- One of two front wheels on a toy robot. The other is fixed to the axle; this one must turn freely on it, so that the pair can steer.
- Datum: the inner wall beside the wheel, measured outward along the axle. An outer stop lies at 4.6 mm.
- Axle: 2 mm plated steel, up to 250 rpm. It ends at 4.2 mm, with a chamfer 0.25 mm long.
- Tyre: rubber, 3.6 mm wide, inner diameter 11.2 mm before fitting, to be stretched by about 7 %. Inside, at mid-width, it has a groove 1.2 mm wide and 0.7 mm deep. It sits at 0.5 to 4.1 mm.
- Load: the robot's weight, and about 30 N when the toy is pressed in a test.
- Greased gears run close by.
- 100,000 a year.

This wheel is its own bearing, so it is acetal, which slides well on steel and does not mind grease. The bore is 2.1 mm. The hub is 4.2 mm long, but the axle bears only from the end of the bore's lead-in, at 0.5 mm, to its own chamfer, at 3.95 mm. Over these 3.45 mm, the 30 N press gives 30 / (2 x 3.45) = 4.3 MPa, far below the 60 MPa or so at which acetal yields.

The hub is longer than the rim by 0.3 mm at each end. Only its small faces, about 4.4 mm across, can touch the wall and the stop, with 0.4 mm of play between them. The tyre never rubs there.

The rim is 12 mm across, which stretches the 11.2 mm tyre by 7 %. A rib 1.2 mm wide and 0.7 mm high fills the tyre's groove and keeps it from creeping off sideways in turns. Rim and web are both about 1.2 mm thick, so the wheel cools evenly and stays round. The mould parts at the rib.

The model, in build123d:

```python
"""Free wheel. Its axis is z, which points outward; z = 0 is the rim's inner face, 0.5 mm from the inner wall."""

import math
from build123d import *

RUN_FIT = 2.1
RIM_R = 6
RIM_RIB = 0.7
WHEEL_W = 3.6
UNIT = {"x": Vector(1, 0, 0), "y": Vector(0, 1, 0), "z": Vector(0, 0, 1)}
PLANES = {"x": Plane.YZ, "y": Plane.XZ, "z": Plane.XY}


def cos(degrees):
    return math.cos(math.radians(degrees))


def tan(degrees):
    return math.tan(math.radians(degrees))


def corners(points):
    """Each corner with its radius and the directions of the edges into it and out of it."""
    spots = [Vector(p[0], p[1]) for p in points]
    for k, p in enumerate(points):
        yield spots[k], p[2] if len(p) > 2 else 0, (spots[k] - spots[k - 1]).normalized(), (spots[(k + 1) % len(spots)] - spots[k]).normalized()


def winding(points):
    return math.copysign(1, sum(a[0] * b[1] - a[1] * b[0] for a, b in zip(points, [*points[1:], points[0]])))


def outline(points):
    """A face from corner points; a third number rounds that corner."""
    ends, edges = [], []
    for spot, r, into, away in corners(points if winding(points) > 0 else points[::-1]):
        half = into.get_angle(away) / 2
        ends.append((spot - into * r * tan(half), spot + (away - into).normalized() * r * (1 / cos(half) - 1) if r else None, spot + away * r * tan(half)))
    for before, (first, middle, last) in zip([ends[-1], *ends], ends):
        if (first - before[2]).length > 1e-6:
            edges.append(Edge.make_line(before[2], first))
        elif edges:
            first = edges.pop() @ 0  # corners whose arcs meet lie on one circle
        if middle is not None:
            edges.append(Edge.make_three_point_arc(first, middle, last))
    return Face(Wire(edges))


def plane_at(axis, level):
    return Plane(UNIT[axis] * level, PLANES[axis].x_dir, PLANES[axis].z_dir)


def turned(axis, centre, points):
    """A half section of (place along the axis, radius) revolved about that axis."""
    origin, radial = plane_at(axis, 0).from_local_coords(centre), PLANES[axis].y_dir
    with BuildPart() as feature:
        revolve(Plane(origin, UNIT[axis], UNIT[axis].cross(radial)) * outline(points), Axis(origin, UNIT[axis]))
    return feature.part.solid()


def bore_section(d, start, end):
    """A plain bore with a lead-in at its start."""
    way = math.copysign(1, end - start)
    return [(start, 0), (start, d / 2 + 0.3), (start + 0.3 * way, d / 2), (end, d / 2), (end, 0)]


def bore(d, z0, z1):
    return turned("z", (0, 0), bore_section(d, z0, z1))


fit = RUN_FIT
hub_end = WHEEL_W + 0.3
bore_end = WHEEL_W + 0.3

r, near, far = RIM_R, WHEEL_W / 3, 2 * WHEEL_W / 3
with BuildPart() as wheel:
    add(turned("z", (0, 0), [(-0.3, 0), (-0.3, 2.2), (near, 2.3), (near, r - 1.3), (0, r - 1.2), (0, r), (near, r), (near, r + RIM_RIB), (far, r + RIM_RIB), (far, r), (WHEEL_W, r),
                             (WHEEL_W, r - 1.2), (far, r - 1.3), (far, 2.3), (hub_end, 2.2), (hub_end, 0)]))
    add(bore(fit, -0.3, bore_end), mode=Mode.SUBTRACT)

result = wheel.part
```
